- Purpose: carry an encoder's glass disc on the rear end of a motor shaft, and clamp the bearing's inner ring through a 15 x 21 mm shim.
- Datum: the shim's rear face, z = 0, +z away from the motor.
- Shaft: 15 mm journal to z = 1.5, then a 6.99 mm stub to z = 9 with an M3 thread in its end. A 2 mm pin, 5.5 mm off the axis, stands out to z = 4.5.
- Disc: 46 mm across, 12 mm bore, 1 mm thick, front face at z = 15.6. A flat in its bore lies 4.4 mm from the axis. It is shifted to centre its tracks while the glue cures.
- Around it: a fixed bracket with a 22.5 mm hole, ending at z = 5.5; the light source's housing, from 14.7 mm radius, up to z = 14.4; the sensor's slit plate, from 16 mm radius, at z = 16.8, which is 0.2 mm behind the disc.
- Load: 57 N pull toward the motor; 4,500 r/min. If the bearing lets go, the disc must not touch the light source.
- 20,000 a year.

Run-out matters most here, so I turn the hub from 6061-T6 bar, which is light and cuts cleanly. The disc's flat and the pin's hole are milled in one clamping.

A 7 mm bore on the stub alone centres the hub. The journal's socket is 15.1 mm, and the pin's hole 2.2 mm, so neither fights that fit. The pin then allows about 1 degree each way, which has to be set out when the encoder is aligned.

An M3 x 10 cap screw seats at z = 12.5 in a 6.5 mm counterbore. Its head stays below the end of the hub, and 6.5 mm of it is in the shaft.

The disc's pilot is 11.7 mm, which leaves 0.15 mm a side for centring. A collar of 24.5 mm starts at z = 6.3, 0.8 mm behind the bracket. The disc has 1.2 mm to the light source, so the collar lands first.

The part in CadQuery (millimetres):

```python
"""Encoder hub, drawn from the shim's rear face, +z away from the motor.

REAR_Z, REAR_BEARING_Z, HUB_Z, BASE_Z and BOARD_Z are stations along the motor: they count from its
mounting face, plus toward the shaft's tip, so they run against the hub's own z.
"""

import cadquery as cq

REAR_Z = -104  # frame to rear bracket
CLEARANCE = {2: 2.4, 3: 3.4, 4: 4.5}
REAR_BEARING = (15, 35, 11, 21.4)  # 6202
REAR_BEARING_Z = -100.5
BASE_SEAT = -12  # the encoder's seat on the rear bracket
BASE_PILOT_H = 1.5
STUB_D = 7
SHIM = (15, 21, 0.5)  # DIN 988, picked in steps of 0.05 to set the disc's gap
HUB_Z = REAR_BEARING_Z - REAR_BEARING[2] - SHIM[2]
HUB_NOSE_D = 19
HUB_COLLAR_D = 24.5
HUB_COLLAR_T = 1.5
COLLAR_GAP = 0.8  # a pull that breaks the rear bearing's bond lands here, 0.4 before the disc meets the LED's tower
HUB_D = 20
HUB_SOCKET = (15.1, 2.5)
HUB_BORE_L = 9.5
HUB_SCREW_SEAT = 12.5
HUB_COUNTERBORE_D = 6.5
HUB_PIN = (2, 6)  # diameter, length: it clocks the hub to the rotor's magnets, and the hub's screw clamps it there
HUB_PIN_R = 5.5
HUB_PIN_HOLE_D = HUB_PIN[0] + 0.2  # clear of the pin, so that the stub alone centres the hub
DISC = (46, 12, 1)
DISC_FLAT = 4.4  # in its bore, on the index
DISC_FLOAT = 0.15  # on its pilot, so that a camera can centre the tracks to 0.005 while the glue cures
DISC_GAP = 0.2  # to the slit plate
BASE_Z = REAR_Z + BASE_SEAT
POST_H = 15.5
SLIT = (6, 0.7)  # bonded to the sensor by its maker; the two may lie 0.25 and 1 degree off the tracks
BOARD_Z = BASE_Z - POST_H
SENSOR = (8, 7, 2)
HUB_L = HUB_Z - (BOARD_Z + SENSOR[2] + SLIT[1] + DISC_GAP + DISC[2])

HUB_COLLAR_Z = HUB_Z - (BASE_Z - BASE_PILOT_H) + COLLAR_GAP
HUB_PILOT_D = DISC[1] - 2 * DISC_FLOAT
HUB_FLAT = DISC_FLAT - DISC_FLOAT
HUB_OUTSIDE = [(HUB_NOSE_D / 2 - 0.3, 0), (HUB_NOSE_D / 2, 0.3), (HUB_NOSE_D / 2, HUB_COLLAR_Z), (HUB_COLLAR_D / 2, HUB_COLLAR_Z),
               (HUB_COLLAR_D / 2, HUB_COLLAR_Z + HUB_COLLAR_T), (HUB_D / 2, HUB_COLLAR_Z + HUB_COLLAR_T), (HUB_D / 2, HUB_L),
               (HUB_PILOT_D / 2, HUB_L), (HUB_PILOT_D / 2, HUB_L + DISC[2] - 0.3), (HUB_PILOT_D / 2 - 0.3, HUB_L + DISC[2])]
HUB_INSIDE = [(HUB_SOCKET[0] / 2 + 0.3, 0), (HUB_SOCKET[0] / 2, 0.3), (HUB_SOCKET[0] / 2, HUB_SOCKET[1]), (STUB_D / 2 + 0.3, HUB_SOCKET[1]),
              (STUB_D / 2, HUB_SOCKET[1] + 0.3), (STUB_D / 2, HUB_BORE_L), (CLEARANCE[3] / 2, HUB_BORE_L)]

r = HUB_COUNTERBORE_D / 2
hub = (
    cq.Workplane("XZ")
    .polyline([*HUB_OUTSIDE, (r, HUB_L + DISC[2]), (r, HUB_SCREW_SEAT), (CLEARANCE[3] / 2, HUB_SCREW_SEAT), *HUB_INSIDE[::-1]])
    .close()
    .revolve(360, (0, 0, 0), (0, 1, 0))
)
flat = cq.Workplane("XY", origin=(0, HUB_FLAT, HUB_L)).box(HUB_D, HUB_D, DISC[2], centered=(True, False, False))
pin_hole = cq.Workplane("XY").center(0, HUB_PIN_R).circle(HUB_PIN_HOLE_D / 2).extrude(HUB_L)

result = hub.cut(flat).cut(pin_hole)
```
